One side of a robot wrist's tilting housing runs in a thin ball bearing, 60 × 78 × 10 mm, and that bearing needs a support in the wrist's fork.

The fork is cast aluminium. It offers a bore 133 mm across with a flat floor, which is the datum. The floor is only a ledge 1.5 mm wide, round a seal's bore of 130 mm. The bearing has to lie from 5 to 15 mm above the floor. Up to 3.5 mm above the floor, the turning hub inside is 72 mm across.

A gear pinion 34.8 mm across crosses the same space. It points at the tilt axis and ends 43 mm short of it. Its own axis lies 17.8 mm above the floor and 16.6 mm to the left of the tilt axis, seen from the bore's mouth with the pinion coming in from twelve o'clock.

Expect 3 kN across the bearing at worst, in warm oil. The bearing's thin outer ring must stay round. Quantity: 1,500 a year.

A plain ring does this: 132.96 mm outside and 15 mm high, turned from hollow 6061-T6 bar. It slips into the fork's bore with 0.04 mm of play, and retaining compound with an activator for aluminium holds it there. It is kept down on the floor, with its notch in line with the pinion's path, until the compound has set. The fork is aluminium too, so the fit changes little as the wrist warms.

The bearing's seat is 78.04 mm, a slip fit for retaining compound, because a press fit would squeeze the thin ring out of round. At 3 kN the seat bears only 3,000 / (78 × 10) = 3.8 MPa. Below the seat, a 74 mm bore leaves a 2 mm shoulder under the outer ring and clears the 72 mm hub by 1 mm all round.

The pinion comes within 0.4 mm of the floor, so its notch is milled through the ring's full height. It is 42 mm wide, 3.6 mm more than the pinion on each side, and starts 42 mm from the tilt axis. That leaves 3 mm of wall behind the bearing at the thinnest place.

A shrink fit in the fork would spoil the bearing's seat. With 0.08 mm of interference, even without the notch, the seat would close by 0.02 mm if the fork gave as freely as a ring with a 14 mm wall, and by 0.08 mm if it didn't give at all. The bearing's slip is only 0.04 mm, and the thin wall at the notch would make the squeeze uneven. The bonded slip fit doesn't squeeze the ring at all.

The part in build123d (millimetres):

```python
"""Bearing support."""

import math
from collections import namedtuple
from build123d import *

Flat = namedtuple("Flat", "way at size stock corner", defaults=(0,))  # a milled face or pocket: its middle, its two sides, the metal above it
Bore = namedtuple("Bore", "way at d depth cored fit sealed", defaults=(0, True, False))  # a round seat from its mouth; cored: its diameter as cast; sealed: an O-ring is pushed in
Holes = namedtuple("Holes", "way spots d depth kind head", defaults=("drill", None))  # kind: drill, ream, jig ream, tap, fine; head: (d, height) of the counterbore
Slot = namedtuple("Slot", "way at depth angle")  # for a dowel that only clocks, from its mouth; angle: of the line to the pilot or dowel that locates
Groove = namedtuple("Groove", "way level path")  # milled for a 2 mm O-ring; path: its middle line, a diameter or an outline
Round = namedtuple("Round", "outside inside grooves", defaults=((), ()))  # a turned piece: steps of (d, length) from z = 0; grooves (d, z, width)


def ring(radius, angles, centre=(0, 0)):
    return [(centre[0] + radius * math.cos(math.radians(a)), centre[1] + radius * math.sin(math.radians(a))) for a in angles]


def four(u, v, centre=(0, 0)):
    return [(centre[0] + a * u, centre[1] + b * v) for a, b in ((-1, -1), (1, -1), (1, 1), (-1, 1))]


def rect(u0, u1, v0, v1, radius=0):
    return [(u0, v0, radius), (u1, v0, radius), (u1, v1, radius), (u0, v1, radius)]


def inset(points, by):
    """An anticlockwise outline, moved inward."""
    out = []
    for before, (u, v, *radius), after in zip(points[-1:] + points[:-1], points, points[1:] + points[:1]):
        a, b = (Vector(u, v) - Vector(*before[:2])).normalized(), (Vector(*after[:2]) - Vector(u, v)).normalized()
        shift = (a + b) * (by / (1 + a.dot(b)))
        out.append((u - shift.Y, v + shift.X, sum(radius) and max(sum(radius) - by * math.copysign(1, a.cross(b).Z), 2)))
    return out


def length_of(steps):
    return sum(length for _, length in steps)


def on(axis, level, spots):
    """Spots (y, z), (x, z) or (x, y) on the plane across that axis."""
    return [{"X": (level, u, v), "Y": (u, level, v), "Z": (u, v, level)}[axis] for u, v in spots]


LEAD_IN = 0.5
SEAL_LEAD, SEAL_ANGLE = 3.5, math.radians(20)  # the taper that leads an O-ring into a bore
SLIP = 0.04
DOWEL_SLOT = 8 + SLIP, 10  # width and length
ZERO_MARK = 3, 1  # a drilled dimple; two stand side by side when their axis is at 0
DRILL_POINT, MARK_POINT = 140, 118
GROOVE = (2.5, 1.6)
PITCH = {3: 0.5, 4: 0.7, 5: 0.8, 6: 1, 8: 1.25, 10: 1.5, 12: 1.75, 16: 2}
FINE_PITCH = {12: 1.5, 16: 1, 20: 1, 25: 1.5, 80: 2}
KEYWAY = {5: (5, 3, 2.3), 6: (6, 3.5, 2.8), 8: (7, 4, 3.3), 10: (8, 5, 3.3)}  # DIN 6885: key height, depth in the shaft, depth in the hub
MODULE = 2
WRIST_TEETH, SIDE_ANGLE = 32, 15  # with MODULE, these place the pinion: HYPOID_OFFSET is how far its axis lies to the side of the tilt axis
SIDE_SHAFT, HYPOID_OFFSET = ring(MODULE * WRIST_TEETH, [SIDE_ANGLE])[0]
CHAMBER = 133
BEARING_SUPPORT = Round([(CHAMBER - SLIP, 15)], [(74, 5), (78 + SLIP, 10)])  # z = 0 lies on the fork's floor; the upper step of the bore is the bearing's seat; retaining compound fills both slips
PINION_NOTCH = Flat("+Z", (-60, -HYPOID_OFFSET, -0.5), (36, 42), 15.5, 5)
WAYS = {"+X": Vector(1, 0, 0), "-X": Vector(-1, 0, 0), "+Y": Vector(0, 1, 0), "-Y": Vector(0, -1, 0), "+Z": Vector(0, 0, 1), "-Z": Vector(0, 0, -1)}


def facing(way, at=(0, 0, 0)):
    return Plane(at, x_dir=(0, 1, 0) if way[1] == "X" else (1, 0, 0), z_dir=WAYS[way])


def corners(points):
    """Each corner (u, v, radius) of a closed outline as (start, middle, end, radius); the radius is negative at a right turn."""
    out = []
    for before, (u, v, *radius), after in zip(points[-1:] + points[:-1], points, points[1:] + points[:1]):
        here = Vector(u, v)
        a, b = (Vector(*before[:2]) - here).normalized(), (Vector(*after[:2]) - here).normalized()
        r, half = sum(radius), math.radians(a.get_angle(b)) / 2
        spots = [here + a * (r / math.tan(half)), here + (a + b).normalized() * (r / math.sin(half) - r), here + b * (r / math.tan(half))] if r else [here] * 3
        out.append((*[(p.X, p.Y) for p in spots], math.copysign(r, b.cross(a).Z)))
    return out


def outline(points, axis="Z", level=0):
    """The face within a rounded outline, across an axis."""
    turns, edges = corners(points), []
    for (start, middle, end, radius), following in zip(turns, turns[1:] + turns[:1]):
        if radius:
            edges.append(Edge.make_three_point_arc(*on(axis, level, [start, middle, end])))
        edges.append(Edge.make_line(*on(axis, level, [end, following[0]])))
    return Face(Wire(edges))


def turned(profile, way="+Z", at=(0, 0, 0), mode=Mode.ADD):
    """Revolves a profile of (radius, height, corner radius)."""
    revolve(facing(way, at) * outline(profile, "Y"), Axis(at, WAYS[way]), mode=mode)


def hole_profile(holes):
    """A thread is plain to its depth, with the tap drill's hole beyond; a reamed hole likewise."""
    r, pitch = holes.d / 2, {"tap": PITCH, "fine": FINE_PITCH}.get(holes.kind, {}).get(holes.d, 0)
    core, run_out = (r - pitch / 2, 2.5 * pitch) if pitch else (r - 0.1, 1) if holes.kind == "ream" else (r, 0)
    core = round(2 * core + 0.01, 1) / 2
    top = [(0, holes.head[1]), (holes.head[0] / 2, holes.head[1]), (holes.head[0] / 2, 0)] if holes.head else [(0, 0)]
    below = [(core, -holes.depth), (core, -holes.depth - run_out)] if run_out else []
    tip = MARK_POINT if holes.d == ZERO_MARK[0] else DRILL_POINT
    return [*top, (r, 0), (r, -holes.depth), *below, (0, -holes.depth - run_out - core / math.tan(math.radians(tip / 2)))]


def middle_line(groove, by=0):
    """The face within a groove's middle line, moved inward."""
    axis = groove.way[1]
    if isinstance(groove.path, list):
        return outline(inset(groove.path, by), axis, groove.level)
    return Face(Wire.make_circle(groove.path / 2 - by, facing(groove.way, *on(axis, groove.level, [(0, 0)]))))


def slot_plane(slot):
    """A slot's mouth, with x along it."""
    return Plane(slot.at, x_dir=on(slot.way[1], 0, ring(1, [slot.angle]))[0], z_dir=WAYS[slot.way])


def slot_room(slot):
    width, length = DOWEL_SLOT
    with BuildPart(mode=Mode.PRIVATE) as room:
        with BuildSketch(slot_plane(slot).offset(-LEAD_IN)) as section:
            SlotOverall(length, width)
        extrude(section.sketch, LEAD_IN - slot.depth)
        extrude(section.sketch, LEAD_IN, taper=-45)
    return room.part


def machine(cuts):
    """Mills, bores, drills and taps the part that is being built."""
    tools = {Bore: [], Holes: []}
    for cut in cuts:
        if isinstance(cut, Flat):
            floor = outline([(*spot, cut.corner) for spot in four(cut.size[0] / 2, cut.size[1] / 2)])
            add(facing(cut.way, cut.at) * Solid.extrude(floor, (0, 0, cut.stock)), mode=Mode.SUBTRACT, clean=False)
        elif isinstance(cut, Groove):
            outer, inner = (Solid.extrude(middle_line(cut, side * GROOVE[0] / 2), WAYS[cut.way] * -GROOVE[1]) for side in (-1, 1))
            add(outer - inner, mode=Mode.SUBTRACT, clean=False)
        elif isinstance(cut, Slot):
            add(slot_room(cut), mode=Mode.SUBTRACT, clean=False)
        elif isinstance(cut, Bore):
            r = cut.d / 2
            mouth = [(r + SEAL_LEAD * math.tan(SEAL_ANGLE), 0), (r, -SEAL_LEAD)] if cut.sealed else [(r + LEAD_IN, 0), (r, -LEAD_IN)] if cut.fit else [(r, 0)]
            tools[Bore].append(facing(cut.way, cut.at) * Solid.revolve(outline([(0, 0), *mouth, (r, -cut.depth), (0, -cut.depth)], "Y"), 360, Axis.Z))
        else:
            tools[Holes] += [facing(cut.way, spot) * Solid.revolve(outline(hole_profile(cut), "Y"), 360, Axis.Z) for spot in cut.spots]
    for some in filter(None, tools.values()):
        add(some, mode=Mode.SUBTRACT, clean=False)


def stepped(steps, side, start=0):
    """The (radius, z) line of a stepped shaft (side 1) or bore (side -1), with a lead-in chamfer on each edge that stands out."""
    line, z, radii = [], start, [-1000 * side, *(d / 2 for d, _ in steps), -1000 * side]
    for before, r, after, (_, length) in zip(radii, radii[1:], radii[2:], steps):
        first, last = (r and (r - other) * side > LEAD_IN + 0.1 for other in (before, after))
        line += [(r - side * LEAD_IN, z), (r, z + LEAD_IN)] if first else [(r, z)]
        z += length
        line += [(r, z - LEAD_IN), (r - side * LEAD_IN, z)] if last else [(r, z)]
    return line


def lathe(piece, start=0):
    turned(stepped(piece.outside, 1, start) + stepped(piece.inside or [(0, length_of(piece.outside))], -1, start)[::-1])
    for d, z, width in piece.grooves:
        turned(rect(d / 2, d / 2 + 3, z, z + width), mode=Mode.SUBTRACT)


def key_floor(key):
    return Plane((key.seat / 2 - KEYWAY[key.width][1], 0, key.z), x_dir=(0, 0, 1), z_dir=(1, 0, 0))


def shaft_keyway(key, shaft=Plane.XY, mode=Mode.SUBTRACT):
    """The keyway of a shaft along z, or the key in it."""
    with BuildSketch(shaft.location * key_floor(key).location) as slot:
        SlotOverall(key.length, key.width)
    extrude(slot.sketch, KEYWAY[key.width][0], mode=mode)


piece = BEARING_SUPPORT
holes = [PINION_NOTCH]
keys = ()
start = 0

with BuildPart() as part:
    lathe(piece, start)
    machine(holes)
    for key in keys:
        shaft_keyway(key)

result = part.part
```
